- Closes the bottom of a chamber whose roof is an open grating, so rain falls straight in. Water must leave downward and not run toward the engine.
- Datum: outer face of the end wall, x 0, on the centre line, y 0.
- Rests on the side walls' inward flanges, which end at y ±650. M8 bolts at x 100, 500 and 900, y ±670.
- The end wall's own flange reaches to x 37. The engine-side bulkhead's foot begins at x 973.
- A drip edge on the bulkhead ends at x 955, 30 above the flanges.
- Below x 810 there is open ground underneath; beyond it, the skid.
- Outdoors; 200 a year.

Rain decides the shape. The floor is one sheet of 1.5 mm DC01, cut by laser, folded and powder coated, with a rim 25 high on all four sides. The inner rim stops water before the bulkhead. It stands at x 970, behind the drip edge, so what runs down the bulkhead lands inside it.

The sheet runs from x 38 to 970 and just clears both neighbours. It is 1,480 wide and laps each side flange by 90, which takes the bolts at y ±670 in 9 mm holes.

Four 12 mm drains lie at x 150 and 700, y ±400. All four are short of x 810, so they drip on the ground and not on the skid. With rims all round, the floor must empty through them: 5 mm of rain a minute on its 1.4 m2 is 7 L/min, which stands about 9 mm deep over the drains, well below the rims.

The long sides are turned up under the wall linings. A floor 1,380 wide, with rims only at its ends, does not keep water from the engine: beyond y ±690 it leaves the flanges bare, the drip edge runs on to y ±710 above them, and the bulkhead's sheet stands 6.5 clear of them, so water can run past the rim's ends and through. At y ±740 the floor reaches 30 past the drip edge's ends, and its side rims keep that water in. The corners are welded shut before coating; the program draws them open, as folded.

CAD program (build123d, mm):

```python
"""Plenum floor."""

import math
from build123d import *

CLEAR = {4: 4.5, 5: 5.5, 6: 6.6, 8: 9, 10: 11, 12: 13.5, 16: 17.5}
WIDTH = 1500
SIDE = WIDTH / 2
SKIN, SKIN_BEND = 1.5, 2.5  # sheet and inner bend radius
BEND = SKIN_BEND + SKIN  # outer radius: rims stop this far short of a corner
FOOT_BOLT_IN = 80
PLENUM_BOLTS = (100, 500, 900)
FLOOR_X, FLOOR_HALF, FLOOR_RIM = (38, 970), 740, 25
FLOOR_DRAINS, FLOOR_DRAIN_D = [(x, y) for x in (150, 700) for y in (-400, 400)], 12
PLANES = {"X": Plane.YZ, "Y": Plane.XZ, "Z": Plane.XY}
RIGHT, FAR, UP = Vector(1, 0, 0), Vector(0, 1, 0), Vector(0, 0, 1)
WAYS = {"X": RIGHT, "Y": FAR, "Z": UP}
CUT = Mode.SUBTRACT
BOTH = (-1, 1)


def rounded_path(points, radii, closed):
    """Lines through the points, with an arc of the given radius at each corner."""
    corners = []
    for k, (here, radius) in enumerate(zip(points, radii)):
        if not radius:
            corners.append((here,))
            continue
        back, ahead = (points[k - 1] - here).normalized(), (points[(k + 1) % len(points)] - here).normalized()
        half = math.acos(back.dot(ahead)) / 2
        crown = here + (back + ahead).normalized() * (radius / math.sin(half) - radius)
        corners.append((here + back * radius / math.tan(half), crown, here + ahead * radius / math.tan(half)))
    edges = []
    for corner, following in zip(corners, corners[1:] + [corners[0] if closed else corners[-1]]):
        if len(corner) == 3:
            edges.append(Edge.make_three_point_arc(*corner))
        if (following[0] - corner[-1]).length > 1e-6:
            edges.append(Edge.make_line(corner[-1], following[0]))
    return Wire(edges)


def outline(points):
    """A sketch with corners (u, v) or (u, v, radius)."""
    return Face(rounded_path([Vector(*p[:2]) for p in points], [p[2] if len(p) > 2 else 0 for p in points], True))


def disc(d, bore=0):
    return Face(Wire.make_circle(d / 2), [Wire.make_circle(bore / 2)] if bore else [])


def pattern(sketch, places):
    return [Pos(*place) * sketch for place in places]


def pad(axis, sketches, start, end, mode=Mode.ADD):
    """Extrudes one sketch or several along an axis, from start to end."""
    place = Pos(WAYS[axis] * start) * PLANES[axis].location
    faces = [place * sketch for sketch in (sketches if isinstance(sketches, list) else [sketches])]
    extrude(faces, amount=abs(end - start), dir=WAYS[axis] * math.copysign(1, end - start), mode=mode)


def pocket(axis, sketches, start, end):
    pad(axis, sketches, start, end, CUT)


def drill(axis, places, d, start, end):
    pocket(axis, pattern(disc(d), places), start, end)


def folded_section(line, t, radius):
    """The section of a folded sheet: its metal lies left of the line, and each corner is a bend."""
    points = [Vector(*p) for p in line]
    ways = [(b - a).normalized() for a, b in zip(points, points[1:])]
    face, back = [], []
    for point, before, after in zip(points, [ways[0], *ways], [*ways, ways[-1]]):
        behind = point + UP.cross(before + after) * t / (1 + before.dot(after))
        bend = before.cross(after).Z
        radii = (0, 0) if abs(bend) < 1e-9 else (radius + t, radius) if bend > 0 else (radius, radius + t)
        face.append((point.X, point.Y, radii[0]))
        back.append((behind.X, behind.Y, radii[1]))
    return outline(face + back[::-1])


def fold(axis, line, start, end, t=SKIN, radius=None):
    """Sheet folded about an axis. Two folds that share a face make a tray with open corners."""
    pad(axis, folded_section(line, t, radius or (SKIN_BEND if t == SKIN else t)), start, end)


with BuildPart() as floor:  # the corners are welded shut before coating
    fold("Y", [(FLOOR_X[0], FLOOR_RIM), (FLOOR_X[0], 0), (FLOOR_X[1], 0), (FLOOR_X[1], FLOOR_RIM)], BEND - FLOOR_HALF, FLOOR_HALF - BEND)
    fold("X", [(-FLOOR_HALF, FLOOR_RIM), (-FLOOR_HALF, 0), (FLOOR_HALF, 0), (FLOOR_HALF, FLOOR_RIM)], FLOOR_X[0] + BEND, FLOOR_X[1] - BEND)
    drill("Z", [(x, s * (SIDE - FOOT_BOLT_IN)) for x in PLENUM_BOLTS for s in BOTH], CLEAR[8], 0, SKIN)
    drill("Z", FLOOR_DRAINS, FLOOR_DRAIN_D, 0, SKIN)

result = floor.part
```
